This is the pressure tube of an air cylinder that also serves as its mounting body. Measure z forward from the rear joint face.
- A 40 mm piston, 25 mm long, strokes 160 mm between stop washers at z = 36.5 and 221.5.
- Rear flange: a 45 mm spigot enters to z = 27.2, with a 44.8 mm cushion ring and the washer ahead of it.
- Front cap: joint face at z = 207.5, with a 45 mm socket open for 14 mm up to the front washer.
- M8 screws enter both ends at x = ±32.5, y = ±27.
- Air must pass from end to end at x = -21.5, y = 18.5.
- Six 10 mm screw heads at 55.5 mm radius, every 60° from the top, stay free at the rear.
- Customers fit M6 slot nuts on three sides and drop-in switches on top, close to the piston's magnet.
- Pressure is 8 bar. Make 600 a year.

Slots, switch grooves and an air passage all run the full length, so an extrusion in 6063-T6 gives them in one step. It is then sawn, turned, tapped, honed and anodised.

The section is 85 mm square with 12 mm corners cut off. Its sides clear the nearest screw heads by about 0.6 mm. A channel 13 mm deep brings the switch grooves to 5.4 mm from the bore. The wall is thinnest under the front O-ring groove, 1.3 mm, where hoop stress is 0.8 × 20/1.3 = 12 MPa.

Two 4 mm passages are extruded, one on each side, so either end of a sawn length may face the cap.

Nothing in the profile comes nearer the axis than 25 mm. The front end can therefore be turned to a full 45 mm neck, 14 mm long, with an O-ring groove. Its end face locates the front washer. At the rear a 45 mm pocket, 36.5 mm deep, takes flange, cushion and washer. Tapered mouths lead the seals in.

The part in build123d (millimetres):

```python
"""Barrel."""

import math
from build123d import *

BORE = 40
STROKE = 160
RING_L = 19
REAR_L = 26
FRONT_L = 24.5
FLANGE_L = 18
BARREL_L = 207.5
REAR_AT = RING_L
FRONT_AT = REAR_AT + REAR_L
FLANGE_AT = FRONT_AT + FRONT_L
BARREL_AT = FLANGE_AT + FLANGE_L
CAP_AT = BARREL_AT + BARREL_L
EDGE, LEAD = 0.3, 0.5  # broken edges, lead-in chamfers
PILOT_PLAY = 0.05
M8 = dict(d=8, pitch=1.25, core=6.8, clear=9, head=13, high=8, key=6, sink=14)
POINT = 140  # drills
TIE_X, TIE_Y = 32.5, 27  # the barrel's four screws
TIES = [(i * TIE_X, j * TIE_Y) for i, j in ((1, 1), (-1, 1), (-1, -1), (1, -1))]
TIE_TAP = (23, 27)
AIR_D = 4
DUCT_X, DUCT_Y = -21.5, 18.5  # the passage to the front of the bore
CORD_ROOM = 1.2
CORD_GROOVE = 2.1
RAMP, RAMP_L = 0.6, 2.5  # lead-in for lips and O-rings
SIDE, CORNER, SOFT = 85, 12, 0.5
CHANNEL_W, CHANNEL_DEEP = 28.6, 13
SWITCH_X, SWITCH_MOUTH, SWITCH_W, SWITCH_LIP, SWITCH_DEEP = 7.5, 5.4, 6.5, 1.2, 4.5
T_MOUTH, T_LIP, T_W, T_DEEP, T_CORNER = 8.5, 4.5, 16.5, 10.5, 2.5
SEAM = 0.4
SPIGOT_D, NECK_L = 45, 14  # the flange's spigot enters the barrel, and the barrel's neck the cap
SPIGOT_GROOVE_D = SPIGOT_D - 2 * CORD_ROOM
SPIGOT_GROOVE_IN = 3
REAR_HALF_L = 16
FRONT_HALF_L = 9
PISTON_L = REAR_HALF_L + FRONT_HALF_L
PISTON_AT = CAP_AT + NECK_L - STROKE - PISTON_L
WASHER_T = 1.5
CUSHION_T = 8
CUSHION_PRELOAD = 0.2
STOP_L = WASHER_T + CUSHION_T - CUSHION_PRELOAD
BORE_Z = PISTON_AT - BARREL_AT
SPIGOT_L = BORE_Z - STOP_L


def corners(section):
    """Each corner (r, z) or (r, z, chamfer) of a closed section, as its one or two points."""
    out = []
    for k, (r, z, *size) in enumerate(section):
        ends = [section[k - 1][:2], section[(k + 1) % len(section)][:2]] if size else []
        out.append([(r + (a - r) * size[0] / math.dist((a, b), (r, z)), z + (b - z) * size[0] / math.dist((a, b), (r, z))) for a, b in ends] or [(r, z)])
    return out


def half_section(section):
    """The sketch of a turned piece, to revolve about z."""
    with BuildSketch(Plane.XZ) as sketch:
        with BuildLine():
            Polyline(*[p for corner in corners(section) for p in corner], close=True)
        make_face()
    return sketch.sketch


def band(inner_d, outer_d, z, length, *edge):
    """The section of a plain ring or a groove."""
    return [(inner_d / 2, z, *edge), (outer_d / 2, z, *edge), (outer_d / 2, z + length, *edge), (inner_d / 2, z + length, *edge)]


def hole(*steps, pointed=False, mouth=0):
    """A stepped hole from z = 0 down: (diameter, depth) for each step, a drill's point and a chamfered mouth."""
    first = steps[0][0] / 2
    section, top = [(0, 1), (first + mouth, 1)] + [(first + mouth, 0)] * bool(mouth), None
    for d, depth in steps:
        section += [(d / 2, -mouth)] * bool(mouth) if top is None else [(d / 2, -top)]
        section.append((d / 2, -depth))
        top = depth
    section.append((0, -top - pointed * steps[-1][0] / 2 / math.tan(math.radians(POINT / 2))))
    with BuildPart() as cutter:
        revolve(half_section(list(dict.fromkeys(section))), axis=Axis.Z)  # a mouth may reach the first floor
    return cutter.part


def tapped(screw, depths, mouth=EDGE):
    return hole((screw["d"], depths[0]), (screw["core"], depths[1]), pointed=True, mouth=mouth)


def on_front(points, z):
    return [Location((x, y, z)) for x, y in points]


def on_rear(points, z=0):
    return [Location((x, y, z), (180, 0, 0)) for x, y in points]


FLANGE_END = FLANGE_L + SPIGOT_L
FLANGE_RING_Z, NECK_RING_Z = (end - SPIGOT_GROOVE_IN - CORD_GROOVE for end in (FLANGE_END, BARREL_L + NECK_L))


def octagon():
    with BuildSketch() as outline:
        Rectangle(SIDE, SIDE)
        chamfer(outline.vertices(), CORNER)
    return outline.sketch


def barrel_profile():
    floor = SIDE / 2 - CHANNEL_DEEP
    half = [(T_MOUTH / 2, -1), (T_MOUTH / 2, T_LIP), (T_W / 2, T_LIP), (T_W / 2, T_DEEP - T_CORNER), (T_W / 2 - T_CORNER, T_DEEP)]
    with BuildSketch() as profile:
        add(octagon())
        with Locations((0, floor)):
            Rectangle(CHANNEL_W, CHANNEL_DEEP, align=(Align.CENTER, Align.MIN), mode=Mode.SUBTRACT)
        with Locations((-SWITCH_X, floor), (SWITCH_X, floor)):  # grooves for proximity switches
            Rectangle(SWITCH_MOUTH, SWITCH_DEEP, align=(Align.CENTER, Align.MAX), mode=Mode.SUBTRACT)
            with Locations((0, -SWITCH_LIP)):
                Rectangle(SWITCH_W, SWITCH_DEEP - SWITCH_LIP, align=(Align.CENTER, Align.MAX), mode=Mode.SUBTRACT)
        with PolarLocations(SIDE / 2, 3, 180, 270):  # T-slots for M6 slot nuts
            Polygon(*[(-depth, w) for w, depth in half], *[(-depth, -w) for w, depth in half[::-1]], align=None, mode=Mode.SUBTRACT)
        fillet(profile.vertices().filter_by(lambda v: max(abs(v.X), abs(v.Y)) < SIDE / 2 - 0.1 and not (abs(v.X) < CHANNEL_W / 2 - 1 and v.Y > floor - SWITCH_DEEP + 0.1)), SOFT)
        with Locations((DUCT_X, DUCT_Y), (-DUCT_X, DUCT_Y)):  # two passages, so that either end may face the cap
            Circle(AIR_D / 2, mode=Mode.SUBTRACT)
    return profile.sketch


SWING_D, NECK_END = 1.3 * SIDE, BARREL_L + NECK_L
NECK_RAMP_L = 2  # leads the piston's seals in, and ends short of where they run
BARREL_SECTION = [
    (SPIGOT_D / 2, RAMP_L), (SPIGOT_D / 2 + RAMP, 0), (SWING_D / 2, 0), (SWING_D / 2, BARREL_L), ((SPIGOT_D - PILOT_PLAY) / 2, BARREL_L),
    ((SPIGOT_D - PILOT_PLAY) / 2, NECK_END, LEAD), (BORE / 2 + RAMP, NECK_END), (BORE / 2, NECK_END - NECK_RAMP_L), (BORE / 2, BORE_Z, EDGE), (SPIGOT_D / 2, BORE_Z)]

with BuildPart() as barrel:
    extrude(octagon(), amount=BARREL_L)
    chamfer(barrel.edges().filter_by(Axis.Z, reverse=True), SEAM)
    extrude(barrel_profile(), amount=BARREL_L, mode=Mode.INTERSECT)
    Cylinder(SPIGOT_D / 2, NECK_END, align=(Align.CENTER, Align.CENTER, Align.MIN))
    revolve(half_section(BARREL_SECTION), axis=Axis.Z, mode=Mode.INTERSECT)
    revolve(half_section(band(SPIGOT_GROOVE_D, SPIGOT_D, NECK_RING_Z, CORD_GROOVE)), axis=Axis.Z, mode=Mode.SUBTRACT)
    with Locations(*on_rear(TIES), *on_front(TIES, BARREL_L)):
        add(tapped(M8, TIE_TAP), mode=Mode.SUBTRACT)

result = barrel.part
```
